This is the dry half of a drone's magnet-driven spray pump: it carries the motor and covers the turning magnets. The axis lies level across the drone; z counts outward along it, x points to the tail.
- Wet half: a flange 58 mm across with its face at z = 74.5. Four 3.5 mm screws at 33 mm radius, on the diagonals, clamp both halves.
- Magnet cup: 39 mm across, turning between z = 75.5 and 97; its hub, 10 mm across, runs on to z = 101.
- Motor: sealed, 80 W, 36 mm across and 30 long, its face at z = 104.5; two M3 threads at y = ±12.5, shaft 4 mm.
- A guard closes the end at z = 147, with 2.9 mm tapping screws at x = ±22.5.
- The motor needs cooling at 40 °C. Air comes from the nose in flight; dirt comes from the tail.
- Water must run out. The part also serves the other side, where y points the other way up.
- 60,000 a year.

The motor is sealed, so the housing needn't keep water out; it has to let heat and water go. Two windows are cut through the wall round the motor, each 110° wide, one above and one below. Both lie turned toward the nose, where the air comes from, and 100° of wall toward the tail stays shut. Because the windows are alike about the level plane, the lower one drains on either side of the drone.

PA6-GF30 keeps the motor in line with the magnets and takes the warmth better than PP; no liquid is pumped through this half. A 2.5 mm bulkhead carries the motor and leaves 1 mm to the magnet cup's hub. The cup itself stays 5 mm off, which clears the heads of the motor's screws; it turns in a chamber of about 50 mm.

Water can creep into that chamber past the flange or the motor's face, neither of which is sealed, and without a drain it would stay round the magnets. So the flange's face has two notches at x = 0, one at the top and one at the bottom, each 6 mm wide and 5 mm deep, from the chamber to the outside. The chamber widens toward the flange, so the water runs to the lower one, on either side of the drone. At 3 mm deep they would end level with the flange's back, and leave the 1.2 mm round there as a feather edge. They too leave the mould along the axis.

The guard's screws go into two posts inside the wall. They are cored from behind, so that they don't sink or cool slowly. The windows run out to the open end, so they need no slides: the whole part leaves the mould along its axis.

The model, in CadQuery:

```python
"""Pump housing."""

from math import cos, radians, sin, tan
import cadquery as cq

Z = cq.Vector(0, 0, 1)
SIDES = (1, -1)
DRAFT = 1
CORNER_R = 1.2
CASING_Z = (50, 72)
CASING_D = 58
EAR_R = 33
BULKHEAD_Z = 102
HOUSING_END = 147
PUMP_VENT_Z, PUMP_VENT_SPANS = 107, [(50, 160), (200, 310)]  # windows above and below the sealed motor, open toward the nose: the passing air cools it, and the room round it drains


def outline(points, z, inset=0):
    """A wire at height z through corners (x, y, radius), smaller all round by the inset."""
    if sum(a[0] * b[1] - b[0] * a[1] for a, b in zip(points, [*points[1:], points[0]])) < 0:
        points = points[::-1]
    corners, marks, edges = [cq.Vector(x, y, z) for x, y, _ in points], [], []
    for k, c in enumerate(corners):
        a, b = (c - corners[k - 1]).normalized(), (corners[(k + 1) % len(corners)] - c).normalized()
        c, left = c + Z.cross(a + b) * (inset / (1 + a.dot(b))), 1 if a.cross(b).z > 0 else -1
        if radius := points[k][2]:
            radius, half = max(radius - left * inset, 0.2), a.getAngle(b) / 2
            marks.append([c - a * (radius * tan(half)), c + (b - a).normalized() * (radius * (1 / cos(half) - 1)), c + b * (radius * tan(half))])
        else:
            marks.append([c])
    for mark, following in zip(marks, [*marks[1:], marks[0]]):
        if len(mark) > 1:
            edges.append(cq.Edge.makeThreePointArc(*mark))
        edges.append(cq.Edge.makeLine(mark[-1], following[0]))
    return cq.Wire.assembleEdges(edges)


def sector(r0, r1, a0, a1, r=1.5):
    """A window between two radii and two angles."""
    mid = (a0 + a1) / 2
    return [
        (radius * cos(radians(a)), radius * sin(radians(a)), r)
        for radius, a in ((r0, a0), (r1, a0), (r1, mid), (r1, a1), (r0, a1), (r0, mid))
    ]


def prism(points, z0, z1, draft=DRAFT):
    """The outline extruded from z0 to z1, narrowing by the draft."""
    inset = abs(z1 - z0) * tan(radians(draft))
    return cq.Workplane(obj=cq.Solid.makeLoft([outline(points, z0), outline(points, z1, inset)], True))


def peg(start, way, d, length, draft):
    return cq.Workplane(
        obj=cq.Solid.makeCone(d / 2, d / 2 - length * tan(radians(draft)), length, cq.Vector(*start), way)
    )


z, wall = CASING_Z[1] + 2.5, BULKHEAD_Z

# profile (r, z) to revolve about z
profile = (
    cq.Sketch()
    .polygon([
        (0, z),
        (CASING_D / 2, z),
        (CASING_D / 2, z + 3),
        (27.45, z + 3),
        (26.3, HOUSING_END),
        (24.3, HOUSING_END),
        (23.7, wall + 2.5),
        (0, wall + 2.5),
        (0, z),
    ])
    .vertices(
        cq.selectors.NearestToPointSelector((27.45, z + 3, 0))
        + cq.selectors.NearestToPointSelector((23.7, wall + 2.5, 0))
    )
    .fillet(CORNER_R)
)
p = cq.Workplane("XZ").placeSketch(profile).revolve(360, (0, 0, 0), (0, 1, 0))

ears = (
    cq.Workplane("XY", origin=(0, 0, z))
    .polarArray((20 + EAR_R + 4.5) / 2, 45, 360, 4)
    .rect(EAR_R + 4.5 - 20, 9)
    .extrude(3)
    .edges("|Z")
    .fillet(4.4)
)
ear_holes = cq.Workplane("XY", origin=(0, 0, z)).polarArray(EAR_R, 45, 360, 4).circle(3.8 / 2).extrude(3)
p = p.union(ears).cut(ear_holes)

p = p.cut(peg((0, 0, z), Z, 50, wall - z, DRAFT).faces(">Z").edges().fillet(CORNER_R))

for k in SIDES:
    p = p.union(prism([(k * 18.8, -3.7, 3), (k * 25.4, -3.7, 0), (k * 25.4, 3.7, 0), (k * 18.8, 3.7, 3)], wall + 1, HOUSING_END, 0.6))
for k in SIDES:
    p = p.cut(peg((k * 22.5, 0, HOUSING_END), -Z, 2.4, 8, 0.55))
    p = p.cut(peg((k * 22, 0, BULKHEAD_Z - 2), Z, 4.4, 37, 0.8))

bulkhead_holes = (
    cq.Workplane("XY", origin=(0, 0, wall))
    .circle(8 / 2)
    .pushPoints([(0, 12.5), (0, -12.5)])
    .circle(3.4 / 2)
    .extrude(2.5)
)
p = p.cut(bulkhead_holes)

for span in PUMP_VENT_SPANS:
    p = p.cut(prism(sector(18, 38, *span, 4), HOUSING_END + 1, PUMP_VENT_Z).faces("<Z").edges().fillet(3))

# notches at the flange's top and bottom, past the round on its back: the magnets' chamber drains
p = p.cut(cq.Workplane("XY", origin=(0, 0, z)).rect(6, 60).extrude(5, taper=3))

result = p
```
